The control head of a mobile robot is a bent shell, open at both ends. This part closes an end, carries a grab handle, and takes two of the faceplate's screws. Positions are (forward, up) from the shell's inside lower rear corner, mm.

- The shell's inside runs from (0, 37) down to (0, 0), then to (76, 0), (141, 122), (141, 164) and (66, 164). Corner radii are 10 at the first corner, 12 at the second, 4 at the others. The part is welded in flush with the shell's end.
- The faceplate's underside runs from (−3, 37) to (66, 167). Two M3 screws enter square to it, 52 either side of its middle.
- Handle: 10 mm bar outside, its grip's axis 27 off the plate, with M5 threads in its ends at (95, 137) and (33, 19), screwed from inside.
- People push the handle with 300 N.
- 600 a year, two for each head.

The shell fixes the outline; the thickness is mine. The faceplate's screws come in edgewise, so the edge must hold a thread. In 8 mm plate an M3 thread has 2.5 mm of metal on each side. In 4 mm it would have 0.5 and burst out. So the part is laser-cut from 8 mm 5052, which welds well to a sheet shell.

The same thickness serves the handle. Its two bar ends are only 10 mm across and bear straight on the plate, 150 N each, with no backing piece. The grip stands 27 mm off, so a push along the plate also tips each end with 150 × 27 = 4050 N mm. About the end's rim, 5 mm from the screw's axis, that is 810 N more on the screw, which adds 25 MPa under its 8.5 mm head. 5052-H32 yields at about 190, but welding softens it to about 90 within some 25 mm of the seam, and the lower screw is only 19 from the shell's floor. The 25 MPa is well under that too. The holes for the M5 screws are 5.5.

The M3 holes are 9 deep, three diameters, and lie midway through the thickness. The plate is then the same from both faces, so one part fits either end, and the 600 a year are all one cut pattern.

The model, in build123d:

```python
"""Head side."""

import math
from functools import cache
from build123d import *

CLEAR = {2: 2.4, 3: 3.4, 4: 4.5, 5: 5.5, 6: 6.6}  # clearance holes by thread
T, BEND_R = 3, 4
MAST_TOP = 1121
HEAD_FRONT = 308
HEAD_REAR = 455
HEAD_TOP = 1291
HEAD_CREASE = 1245
HEAD_TILT = 28
HEAD_SIDE_T = 8
HEAD_LIP_Y, HEAD_CHIN_R = 386, 12
TILT_SIN, TILT_COS = math.sin(math.radians(HEAD_TILT)), math.cos(math.radians(HEAD_TILT))
HEAD_LIP_Z = HEAD_TOP - (HEAD_REAR - HEAD_LIP_Y) * TILT_COS / TILT_SIN
FACE_SCREW_V = 52
HANDLE_L = 133
HANDLE_DEEP = 40
X = Vector(1, 0, 0)
Z = Vector(0, 0, 1)
CUT = Mode.SUBTRACT
SIDES = (1, -1)  # upper, lower
SIDE_VIEW = Plane.YZ  # sketched in y and z, extruded along +x


def outline(*corners):
    """A flat face through corners (x, y) or (x, y, radius)."""
    count, edges, ends = len(corners), [], []
    for k, corner in enumerate(corners):
        here = Vector(corner[:2])
        if len(corner) < 3 or not corner[2]:
            ends.append((here, None, here))
            continue
        back, on = ((Vector(corners[(k + step) % count][:2]) - here).normalized() for step in (-1, 1))
        half = math.radians(back.get_angle(on)) / 2
        run = corner[2] / math.tan(half)
        ends.append((here + back * run, here + (back + on).normalized() * corner[2] * (1 / math.sin(half) - 1), here + on * run))
    for (start, middle, end), following in zip(ends, ends[1:] + ends[:1]):
        if middle is not None:
            edges.append(Edge.make_three_point_arc(start, middle, end))
        if (following[0] - end).length > 1e-6:
            edges.append(Edge.make_line(end, following[0]))
    face = Face(Wire(edges))
    return face if face.normal_at().Z > 0 else -face


def strip(thickness, radius, *line):
    """The section of a bent sheet: line is one face's corners, the metal lies to its left; a corner may name its own inside radius."""
    points = [Vector(p[:2]) for p in line]
    ways = [(b - a).normalized() for a, b in zip(points, points[1:])]
    near, far = [], []
    for k, p in enumerate(points):
        a, b = ways[max(k - 1, 0)], ways[min(k, len(ways) - 1)]
        q = p + Z.cross(a + b) * (thickness / (1 + a.dot(b)))
        turn, inside = a.cross(b).Z, line[k][2] if len(line[k]) > 2 else radius
        radii = (0, 0) if abs(turn) < 1e-9 else (inside + thickness, inside) if turn > 0 else (inside, inside + thickness)
        near.append((p.X, p.Y, radii[0]))
        far.append((q.X, q.Y, radii[1]))
    return outline(*near, *reversed(far))


def holes(points, way, diameter, depth):
    """Round holes that start at points and go along way."""
    add([Solid.make_cylinder(diameter / 2, depth, Plane(p, z_dir=way)) for p in points], mode=CUT)


HEAD_LINE = ((HEAD_LIP_Y, HEAD_TOP), (HEAD_FRONT, HEAD_TOP), (HEAD_FRONT, HEAD_CREASE), (HEAD_FRONT + (HEAD_CREASE - MAST_TOP) * TILT_SIN / TILT_COS, MAST_TOP, HEAD_CHIN_R),
             (HEAD_REAR, MAST_TOP, 10), (HEAD_REAR, HEAD_LIP_Z))
FACE = Plane((0, (HEAD_LIP_Y + HEAD_REAR) / 2, (HEAD_TOP + HEAD_LIP_Z) / 2), x_dir=-X, z_dir=(0, TILT_COS, TILT_SIN))  # the faceplate's underside
HANDLE_ENDS = [FACE.from_local_coords((0, way * HANDLE_L / 2 - 6, -HANDLE_DEEP)) for way in SIDES]


@cache
def make_head_side():
    """Welded into each end of the shell; it lies from x = 0 to its thickness. The shell's inside lower rear corner is at y = 452, z = 1124, and forward is -y."""
    with BuildPart() as side:
        with BuildSketch(SIDE_VIEW) as view:
            add(outline(*((y, z) for y, z, *_ in HEAD_LINE)))
            add(strip(T, BEND_R, *HEAD_LINE), mode=CUT)
        extrude(view.sketch.faces().sort_by(SortBy.AREA)[-1], amount=HEAD_SIDE_T, dir=X)
        holes(HANDLE_ENDS, X, CLEAR[5], HEAD_SIDE_T)
        holes([FACE.from_local_coords((-HEAD_SIDE_T / 2, way * FACE_SCREW_V, 0)) for way in SIDES], -FACE.z_dir, 3, 9)
    return side.part


result = make_head_side()
```
